A rubber fuel hose of 4.5 mm bore has to be joined to the aluminium body of a carburetor. The body offers a hole reamed to 5 mm H7, 7.2 mm deep from its face, with a 2.6 mm passage beyond, its axis 0.9 mm to one side of the hole's, and the hose needs at least 10 mm to sit on outside that face. Petrol with up to 10 % ethanol flows by gravity at no more than 10 kPa, and the joint must stay tight from -20 to 50 °C. Someone may tug the hose with 50 N. One goes on each carburetor, 200,000 a year.

Flow comes first. A 3 mm bore is wider than the 2.6 mm passage behind it, but the passage lies 0.9 mm off its axis, so the nipple's end overlaps it in part. Straight ahead 3.6 mm² stays open, and the 0.7 mm gap between the nipple's end and the bottom of the hole adds 3.1 × 0.7 = 2.2 mm². Together that is more than the passage's own 5.3 mm², so the nipple doesn't throttle the supply, provided that it is pressed in 6.5 mm and not to the bottom.

Brass resists the fuel and turns quickly. The bar piece is 20 mm long: 6.5 mm goes into the body and 13.5 mm is left for the hose.

The shank is 5.028 mm, held to h6, at least 0.008 mm tight in its hole. To hold 50 N over 5 mm of land at a friction of 0.15, the fit needs 50 / (0.15 × π × 5 × 5) = 4 MPa; even the loosest fit should give several times that.

The barb is 6 mm across, so it stretches the hose by a third. Its nose tapers to 4.2 mm, which enters the hose freely. Its back falls away over 0.5 mm and resists pulling off. A shallow ring groove runs round the shank, 0.4 mm inside the body's face.

The model, in OpenSCAD:

```openscad
// Fuel nipple.

$fn = 96;

PORT_D = 3;
NIPPLE_D = 5;
NIPPLE_LENGTH = 20;
eps = 0.01;

// Revolves [r, z] points about the Z axis.
module spun(profile) {
    rotate_extrude() polygon(profile);
}

// The radius that is a press fit in a reamed hole.
function tight(d) = (d + (d < 6 ? 0.028 : 0.04)) / 2;

// Pressed in at z = 0, with a lead-in.
function plug_profile(d, length) =
    let (r = tight(d))
    [[0, 0], [r - 0.2, 0], [r, 0.4], [r, length]];

profile = concat(
    plug_profile(NIPPLE_D, NIPPLE_LENGTH - 4.5),
    [
        [3, NIPPLE_LENGTH - 4],
        [3, NIPPLE_LENGTH - 3],
        [2.1, NIPPLE_LENGTH],
        [0, NIPPLE_LENGTH]
    ]
);
r = NIPPLE_D / 2 - 0.15;
start = 5.4;
end = 5.4 + 0.7;

difference() {
    spun(profile);
    translate([0, 0, -eps])
        cylinder(d = PORT_D, h = NIPPLE_LENGTH + 2 * eps);
    spun([[r, start], [r + 1, start], [r + 1, end], [r, end]]);
}
```
